Design the left hand of a small toy robot: a loosely closed fist with four fingers and a thumb to the front, which a child twists 90° either way from rest. The forearm, split lengthwise so that it closes round the hand, ends in a 2.8 mm wall with a 7 mm hole; measured up from that end face, an 8.3 mm seat for a 6.5 x 1 mm O-ring runs from 1.6 mm to the wall's inner face, and the inside is free up to about 6 mm; above the wall it is also free to about 6.8 mm from the axis. Two stop ribs stand in the forearm from 1 to 5.4 mm up, to the front and rear of the axis, 4.9 mm or more away from it and with their faces 1.82 mm to the inner side. The hand carries nothing, is used indoors and is needed 200,000 times a year.

I make the hand and its wrist peg as one ABS moulding, so nothing can work loose when it is twisted.

**Wrist.** The peg is 6.7 mm across in the 7 mm hole, and the ring fills the gap and gives the friction. A flange 9.2 mm across starts 3.05 mm up, 0.25 mm above the forearm's wall, and keeps the hand in. The ring is stretched over it. A lug on the flange is 3.6 mm wide and points outward at rest. After 90° either way its side meets a stop rib.

**Fist.** Solid, it would be about 20 mm thick and would sink as it cooled. A hollow from behind leaves about 2 mm at the front of the fingers, a second one hollows the thumb, and a hole runs down the peg.

**Mould.** It parts across the fingers. One slide forms the three 1 mm grooves between them, and another the hole in the peg.

CAD program (CadQuery, mm):

```python
"""Hand left."""

import math
import cadquery as cq

DRAFT = 1.5
RIB_DRAFT = 0.6
WRIST_R = 3.35
WRIST_WALL, WRIST_FLANGE_R, WRIST_FLANGE_T, WRIST_LUG = 2.8, 4.6, 2.3, (1.8, 6.3)
HAND_Y, FINGER_COUNT, KNUCKLE = 10.5, 4, (6, -19.5)
PALM = [(-7.5, -0.3), (3.5, -0.3), (8, -4.5), (10.2, -12), (9.4, -21), (2.3, -19.3), (2, -13.5), (-1.5, -10), (-7, -9), (-10.5, -5)]
FINGERS = [(9, -18), (8.8, -21.5), (4, -26.7), (-3.5, -29.9), (-10.3, -30.7), (-11.3, -26.3), (-5.5, -24.4), (0, -21.6), (2.7, -18.8), (3, -17)]
THUMB = [(-6, -1.8), (-12, -3.3), (-16.3, -9), (-17.1, -16), (-14.8, -21.8), (-10.4, -20.6), (-11.6, -16), (-11, -11.3), (-6, -7.5)]
HAND_PLATE, HAND_PLATE_Y = [(4.6, -1.9), (5.2, -1), (8.6, -4.2), (10.8, -11.8), (10.7, -14), (9, -14), (7, -5)], 7.5
THUMB_CREASES = [((-17.4, -8.5), (-10.2, -11.6)), ((-18.2, -16), (-10.8, -16))]
HAND_POCKET = [(-6.5, -2.6), (2.6, -2.6), (6.2, -5.7), (8.2, -12.2), (7.1, -20.8), (2.8, -25.1), (-3.9, -28), (-6.5, -28.3), (-6.7, -26.6), (1.2, -23.1), (4.4, -19.6), (3.9, -12.6), (-0.6, -8.1), (-6, -7.1), (-8, -4.8)]
THUMB_POCKET = [(-11.3, -5.2), (-14.6, -9.6), (-15.4, -15.8), (-14, -19.2), (-12.8, -18.8), (-13.3, -16), (-12.6, -10.5), (-10.8, -8.6)]


def slope(angle):
    return math.tan(math.radians(angle))


def corners(outline):
    """Each corner of an outline, with the outward normals of the sides before and after it."""
    points = [cq.Vector(p) for p in outline]
    sides = list(zip(points, points[1:] + points[:1]))
    sense = -1 if sum(p.cross(q).z for p, q in sides) < 0 else 1
    normals = [(q - p).normalized().cross(cq.Vector(0, 0, sense)) for p, q in sides]
    return zip(points, normals[-1:] + normals[:-1], normals)


def set_back(outline, back):
    """An outline with each side moved in by back and its corners kept sharp."""
    moved = [p - (m + n) * (back / (1 + m.dot(n))) for p, m, n in corners(outline)]
    return [(p.x, p.y) for p in moved]


def pad(outline, levels):
    """A block over an (x, z) outline, through levels of (height toward the front, set-back)."""
    wires = [
        cq.Wire.makePolygon([cq.Vector(x, -h, z) for x, z in set_back(outline, back)], close=True)
        for h, back in levels
    ]
    return cq.Workplane(obj=cq.Solid.makeLoft(wires, True))


def prism(outline, h0, h1, draft=DRAFT):
    """An outline drawn from h0 to h1. It has its size at h0, and narrows toward h1 by the draft."""
    return pad(outline, [(h0, 0), (h1, abs(h1 - h0) * slope(draft))])


def thumb_crease(start, end, h0=9.4, h1=10.5, radius=0.25, draft=20):
    """A round-ended groove that widens from h0 to h1."""
    (x0, z0), (x1, z1) = start, end
    length, angle = math.dist(start, end), math.degrees(math.atan2(z1 - z0, x1 - x0))
    wide = radius + (h1 - h0) * slope(draft)
    return (
        cq.Workplane("XZ", origin=((x0 + x1) / 2, -h0, (z0 + z1) / 2))
        .slot2D(length + 2 * radius, 2 * radius, angle)
        .workplane(offset=h1 - h0)
        .slot2D(length + 2 * wide, 2 * wide, angle)
        .loft(ruled=True)
    )


def make_hand_left():
    width, flange = HAND_Y - 0.8, WRIST_WALL + 0.25
    top = flange + WRIST_FLANGE_T

    half = (
        pad(PALM, [(0, 0), (HAND_Y - 1.4, 0.16), (HAND_Y, 1.3)])
        .union(pad(FINGERS, [(0, 0), (width - 1, 0.15), (width, 1)]))
        .union(pad(HAND_PLATE, [(0, 0), (HAND_PLATE_Y - 0.8, 0.12), (HAND_PLATE_Y, 0.45)]))
    )
    knuckle = (
        cq.Workplane("XY", origin=(KNUCKLE[0], 0, KNUCKLE[1]))
        .polyline([(0, 1 - width), (2.7, 1 - width), (2.5, -HAND_Y - 0.4), (1.6, -HAND_Y - 0.9), (0, -HAND_Y - 0.9)])
        .close()
        .revolve(360, (0, 0, 0), (0, 1, 0))
    )
    hand = (
        half.union(half.mirror("XZ"))
        .union(pad(THUMB, [(0, 0), (9, 0.16), (10, 1)]))
        .union(knuckle)
    )
    for crease in THUMB_CREASES:
        hand = hand.cut(thumb_crease(*crease))

    # grooves between the fingers
    core = (
        cq.Workplane("XZ", origin=(0, HAND_Y, 0))
        .polyline(set_back(FINGERS, 0.7))
        .close()
        .extrude(2 * HAND_Y)
    )
    for k in range(1, FINGER_COUNT):
        y = width * (2 * k / FINGER_COUNT - 1)
        groove = (
            cq.Workplane("XZ", origin=(0, y + 0.5, 0))
            .polyline([(7.6, -20), (7.6, -40), (-8.8, -40), (-8.8, -28.3), (-3, -27)])
            .close()
            .extrude(1)
        )
        hand = hand.cut(groove.cut(core))

    wrist = (
        cq.Workplane("YZ")
        .polyline([(0, -1), (WRIST_R, -1), (WRIST_R, flange), (WRIST_FLANGE_R, flange + 0.05), (WRIST_FLANGE_R, top), (0, top + 0.05)])
        .close()
        .revolve(360, (0, 0, 0), (0, 1, 0))
    )
    lug = (
        cq.Workplane("XY")
        .box(WRIST_LUG[1] - 2, 2 * WRIST_LUG[0], WRIST_FLANGE_T - 0.15, centered=(False, True, False))
        .translate((2, 0, flange + 0.1))
    )
    depth = top + 2
    bore = cq.Solid.makeCone(1.3, 1.3 - depth * slope(DRAFT), depth, cq.Vector(0, 0, top + 1), cq.Vector(0, 0, -1))
    return (
        hand.union(wrist)
        .union(lug)
        .cut(prism(HAND_POCKET, -HAND_Y - 1, width - 2, RIB_DRAFT))
        .cut(prism(THUMB_POCKET, -1, 8, RIB_DRAFT))
        .cut(cq.Workplane(obj=bore))
    )


result = make_hand_left()
```
